- Shelters a forward-looking camera and the lamp below it, at the front corner of an outdoor robot's load bed. Loads and branches will knock it.
- Datum: camera axis, at the camera's back face.
- Camera 30 x 30, lamp 30 wide x 24 high, its axis 35 lower. Both are 64.5 long plus a 3.5 lens, and each has two M4 threads in its back, 18 apart across.
- Base plate: welded beneath, its top 58.5 below the axis.
- Window frame: steel, 66.8 wide x 83.3 high x 4, standing on the base. Its front face is 67.5 forward, its middle 4 inboard of the axis.
- A separate flat plate closes the inboard side after the frame has gone in from there.
- Free space inboard ends 49 from the axis.
- The camera should see at least 35 degrees to each side and 20 upward.
- 300 a year.

Roof, back and outer side are one laser-cut blank of 1.5 mm S235, folded twice, so only one corner needs welding. The inboard side stays open for the window frame. The frame sets the size: 70 wide and 85 high outside leaves 0.2 mm to fit it.

The back carries camera and lamp on four 4.5 mm holes, so both look the same way without brackets.

The window sits well back from the front edge, where knocks and rain reach it less. How far the sheet may run past it depends on the view. The outer side ends 38.5 mm ahead of the lens and stands 29.5 from the axis, which leaves 37 degrees. The roof, 25 mm above the axis, goes 14 mm further as a visor and still leaves 25 degrees upward. A slanting cut joins the two edges.

The model, in build123d:

```python
"""Hood. Built in place: roof, back and outer cheek, which is cut back under the visor.

X points forward, Y left, Z up; the origin is on the ground amid the robot's wheels. The camera's axis meets its back face at (339.5, -344, 649).
"""

from build123d import *

CLEAR = {3: 3.4, 4: 4.5, 5: 5.5, 6: 6.6, 8: 9}  # clearance holes, ISO 273 medium
THIN = 1.5
FIT_UP = 0.2  # gap left where pieces are welded
TUBE_D = 25
RAIL_Y = 375
RAIL_HIGH = 576
HOOD, HOOD_X, HOOD_CUT, HOOD_BASE_T = (122, 70, 85), 338, (14, 20), 2
HOOD_Y = -RAIL_Y + HOOD[1] / 2
HOOD_Z = RAIL_HIGH + TUBE_D / 2 + HOOD_BASE_T
EYE_SCREWS = 18
FRONT_EYES = (-344, 649, 614)
LOW = (Align.CENTER, Align.CENTER, Align.MIN)


def outline(points, radii=0):
    """A closed polygon; radii rounds all corners, or each by its own."""
    radii = radii if isinstance(radii, list) else [radii] * len(points)
    with BuildSketch() as sketch:
        with BuildLine():
            Polyline(points, close=True)
        make_face()
        for point, radius in zip(points, radii):
            if radius:
                fillet(sketch.vertices().sort_by_distance((*point, 0))[0], radius)
    return sketch.sketch


def bent(points, t):
    """The section of a bent sheet: points follow one skin, and the metal lies to their left."""
    line = [Vector(p) for p in points]
    ways = [(b - a).normalized() for a, b in zip(line, line[1:])]
    left = [Vector(-w.Y, w.X) for w in ways]
    across = [left[0], *((a + b) / (1 + a.dot(b)) for a, b in zip(left, left[1:])), left[-1]]
    other = [tuple(p + n * t)[:2] for p, n in zip(line, across)]
    radii = [2 * t if a.cross(b).Z > 0 else t for a, b in zip(ways, ways[1:])]
    return outline([*points, *other[::-1]], [0, *radii, 0, 0, *(3 * t - r for r in radii[::-1]), 0])


def folded_tray(length, width, depth, t):
    """A base on z = 0 with four walls that meet corner to corner."""
    with BuildPart() as tray:
        Box(length - 4 * t, width - 4 * t, t, align=LOW)
        for angle, reach, span in ((0, length, width), (90, width, length), (180, length, width), (270, width, length)):
            plane = Plane.XZ.rotated((0, 0, angle))
            extrude(plane * bent([(reach / 2 - 3 * t, 0), (reach / 2, 0), (reach / 2, depth)], t), span / 2 - 2 * t, both=True)
            with PolarLocations(reach / 2 - t / 2, 1, angle), Locations((0, 0, 2 * t)):
                Box(t, span - 2 * t - 2 * FIT_UP, depth - 2 * t, align=LOW)
    return tray.part


def eye_screws(eyes):
    """The screws of a camera and its lamp, as (y, z)."""
    return [(eyes[0] + s * EYE_SCREWS / 2, z) for z in eyes[1:] for s in (-1, 1)]


HOOD_FRONT, HOOD_TOP, HOOD_INNER = HOOD_X + HOOD[0], HOOD_Z + HOOD[2], HOOD_Y + HOOD[1] / 2 - THIN
VISOR = [(HOOD_FRONT, HOOD_TOP), (HOOD_FRONT, HOOD_TOP - 3 * THIN), (HOOD_FRONT - HOOD_CUT[0], HOOD_TOP - HOOD_CUT[1]), (HOOD_FRONT - HOOD_CUT[0], HOOD_Z)]

with BuildPart() as hood:
    with Locations(Plane((HOOD_X + HOOD[0] / 2 + 5, HOOD_Y + 5, HOOD_TOP), x_dir=(1, 0, 0), z_dir=(0, 0, -1))):
        add(folded_tray(HOOD[0] + 10, HOOD[1] + 10, HOOD[2], THIN))
    extrude(Plane.XZ.offset(-HOOD_INNER) * outline([(HOOD_X - 1, HOOD_Z), (HOOD_X - 1, HOOD_TOP), *VISOR]), HOOD[1], dir=(0, -1, 0), mode=Mode.INTERSECT)
    with Locations([Location((HOOD_X, y, z), (0, 90, 0)) for y, z in eye_screws(FRONT_EYES)]):
        Hole(CLEAR[4] / 2, 2 * THIN)

result = hood.part
```
